A hand lever locks the angle of a saw by squeezing a disc between two jaws. This part is the screw that the lever turns.

Measure downward from the washer that its head presses on. The upper jaw has a clearance hole. The lower jaw is tapped M16 from 34 to 55, and solid steel closes the hole at 55. The lever is a round bar of 20, pinned with a 5 mm spring pin. It must droop 5° from level, with its axis about 16 above the washer, and it sits 25 deep in the head. It is pulled with 150 N, 300 from the screw's axis. Locking takes about 12° of turn, many times a day, in coolant mist. 150 a year.

The pull gives 150 x 0.3 = 45 N m. With ordinary friction an M16 screw turns that into 45 / (0.2 x 0.016) = 14 kN, or 90 N/mm² in the thread. I choose 42CrMo4, because people lean on such levers and the thread is worked daily. Zinc plating deals with the mist.

The piece is turned from bar in one form: a 16 mm shank, 51 long, under a hub of 36 x 31 mm. The shank ends 4 mm above the closed bottom while the washer has its full 3 mm. Setting the lever's angle can grind up to one pitch, 2 mm, off the washer; a shank of 53 mm would then meet the bottom and the jaws might not clamp, while 51 mm leaves 2 mm free even then. The last 34 mm are threaded, and at least 17 mm engage in the lower jaw, still more than the screw's diameter.

The hub is sized round the lever. A 20 mm socket enters at the 5° droop and passes the axis, so the bar is held over its full 25 mm. A 5 mm cross hole takes the pin. Socket and hole are made in a jig, which keeps them in line.

The model, in build123d:

```python
"""Lock screw. The washer under its hub is ground to suit, so that the lever locks at its angle."""

import math
from build123d import *

LOCK_Y = -165
LOCK_TOP = 562
LEVER_Z = 581
LEVER_D = 20
LEVER_ANGLE = -36
LEVER_DROOP = 5
LOCK_SCREW_L = 51  # ends 4 above the closed bottom, of which grinding the washer can take 2
LOCK_HUB_D = 36
LOCK_HUB_H = 31
LOCK_WASHER_T = 3
LEVER_SHANK_L = 25
CROSS_PIN_D = 5
X, Y, Z = Vector(1, 0, 0), Vector(0, 1, 0), Vector(0, 0, 1)
CUT = Mode.SUBTRACT


def sketch(points):
    """A face through corners (x, y) or (x, y, radius)."""
    spots, runs = [Vector(*p[:2]) for p in points], []
    for k, p in enumerate(points):
        here, r = spots[k], p[2] if len(p) > 2 else 0
        a, b = (spots[k - 1] - here).normalized(), (spots[(k + 1) % len(spots)] - here).normalized()
        half = math.radians(a.get_angle(b)) / 2
        runs.append([here + a * r / math.tan(half), here + (a + b).normalized() * (r / math.sin(half) - r), here + b * r / math.tan(half)] if r else [here])
    edges = []
    for run, following in zip(runs, runs[1:] + runs[:1]):
        if len(run) > 1:
            edges.append(Edge.make_three_point_arc(*run))
        if (following[0] - run[-1]).length > 1e-6:
            edges.append(Edge.make_line(run[-1], following[0]))
    return Face(Wire(edges))


def turn(profile, mode=Mode.ADD):
    """Revolves an outline in (radius, z) about z."""
    revolve(Plane.XZ * sketch(profile), Axis.Z, mode=mode)


def stepped(z, steps, lead):
    """A profile in (radius, z) from z upward, steps as (diameter, z at its end), with a lead-in at both ends."""
    profile = []
    for d, end in steps:
        profile += [(d / 2, z), (d / 2, end)]
        z = end
    (r0, z0), (r1, z1) = profile[0], profile[-1]
    return [(r0 - lead, z0), (r0, z0 + abs(lead)), *profile[1:-1], (r1, z1 - abs(lead)), (r1 - lead, z1)]


def shaft(z, steps, lead=1, mode=Mode.ADD):
    turn([(0, z), *stepped(z, steps, lead), (0, steps[-1][1])], mode)


def boss(d, length, places, way=Z, mode=Mode.ADD):
    """Cylinders that start at places and run along way."""
    add([Solid.make_cylinder(d / 2, length, Plane(origin=Vector(*p), z_dir=way)) for p in places], mode=mode)


def drill(d, depth, places, way):
    boss(d, depth, places, way, CUT)


def aim(at, way):
    """A place whose z points along way."""
    return Plane(origin=Vector(*at), x_dir=Y if abs(way.X) > 0.9 else X, z_dir=way).location


def point(frame, x=0, y=0, z=0):
    return (frame * Pos(x, y, z)).position


def heading(frame, way):
    return point(frame, *way) - frame.position


LOCK = Pos(0, LOCK_Y, 0)
LOCK_SCREW = LOCK * Pos(0, 0, LOCK_TOP + LOCK_WASHER_T) * Rot(0, 0, LEVER_ANGLE)
LEVER_SOCKET = Pos(0, 0, LEVER_Z - LOCK_SCREW.position.Z) * Rot(0, 90 + LEVER_DROOP, 0) * Pos(0, 0, LOCK_HUB_D / 2)
LEVER_PIN = aim((0, -LOCK_HUB_D / 2, -LOCK_HUB_D / 2), Y)

deep, tip = LEVER_SHANK_L + 1, 0.3 * LEVER_D
with BuildPart() as screw:
    shaft(-LOCK_SCREW_L, [(16, 0), (LOCK_HUB_D, LOCK_HUB_H)], 1.5)
    drill(LEVER_D, LOCK_HUB_D, [point(LEVER_SOCKET, 0, 0, -deep)], heading(LEVER_SOCKET, Z))
    with Locations(LEVER_SOCKET * Pos(0, 0, -deep - tip / 2)):
        Cone(0, LEVER_D / 2, tip, mode=CUT)
    drill(CROSS_PIN_D, LOCK_HUB_D, [point(LEVER_SOCKET * LEVER_PIN)], Y)

result = screw.part
```
